- Carries the bearing housing of a rover's steering crank between two steel chassis rails.
- Datum: the crank's vertical axis, at the level of the rails' tops. The rails are 40 mm wide, with rounded edges of 3 mm, and their centres lie 58 mm to each side.
- The housing is a 44 mm tube that hangs down between the rails. Its 76 mm flange lies on top of this part and has four M6 screws on a 60 mm circle, at 45° to the rails.
- An actuator pushes the crank fore and aft with up to 2.6 kN, 39 mm below the rails' tops. The steering rods answer with 2.7 kN sideways, 60 mm below the tops.
- The housing must stand where the steering linkage expects it, after all heat and distortion of building the chassis.
- Desert dust and splashes. Four a year.

A flat plate across both rails does the job: 8 mm S355, laser-cut, 136 x 90 mm, welded to the rails. It covers 30 mm of each rail's top and leaves a 10 mm ledge outside for the weld.

About the plate's middle, the actuator tips the housing with 2,600 x 43 = 112 N m, and the steering rods with 2,700 x 64 = 173 N m across that. The screw rows are 42.4 mm apart each way, so the worst screw sees 1.3 + 2.0 = 3.3 kN. Eight millimetres of steel give an M6 thread 1.3 diameters of grip, so no nuts are needed underneath, where a spanner would hardly reach.

Welding can easily shift the plate by a millimetre. A tap follows its hole, so threads in laser-cut holes would pass that shift on to the housing, and a close centre hole of 44.3 mm would leave the tube only 0.15 mm to each side. The centre hole is therefore 47 mm, which gives the tube 1.5 mm to each side, and the four screw holes are left out of the laser's cut. They are drilled 5 mm and tapped M6 after welding, when the plate has stopped moving, through a jig set from the chassis's suspension and actuator pivots. The model below shows them as finished. Each thread has 3.5 mm of steel between it and the centre hole, or 2 mm if the plate has shifted the full 1.5 mm straight toward that screw, which is still the wall of an M6 nut. The 90 mm length leaves 7 mm beyond the flange at each end. Rounded 8 mm corners and tumbled edges take the coating well.

CAD program (FreeCAD, mm):

```python
"""Crank seat."""

import math
import FreeCAD as App
import Part
from FreeCAD import Vector

PLATE = 8
SPINE_X = 58
CRANK_HOUSING_D = 44
CRANK_PCD = 60


def sin(degrees):
    return math.sin(math.radians(degrees))


def cos(degrees):
    return math.cos(math.radians(degrees))


def circle_of(diameter, count, start=0.0):
    return [(diameter / 2 * cos(start + k * 360 / count), diameter / 2 * sin(start + k * 360 / count)) for k in range(count)]


plate = Part.makeBox(2 * (SPINE_X + 10), 90, PLATE, Vector(-(SPINE_X + 10), -45, 0))
plate = plate.makeFillet(8, [e for e in plate.Edges if e.BoundBox.ZLength > PLATE / 2])

holes = [Part.makeCylinder((CRANK_HOUSING_D + 3) / 2, PLATE)]  # room to set the housing true after welding
for x, y in circle_of(CRANK_PCD, 4, 45):
    holes.append(Part.makeCylinder(6 / 2, PLATE, Vector(x, y, 0)))  # M6, drilled and tapped through a jig after welding; not in the laser's cut

result = plate.cut(holes)
Part.show(result)
```
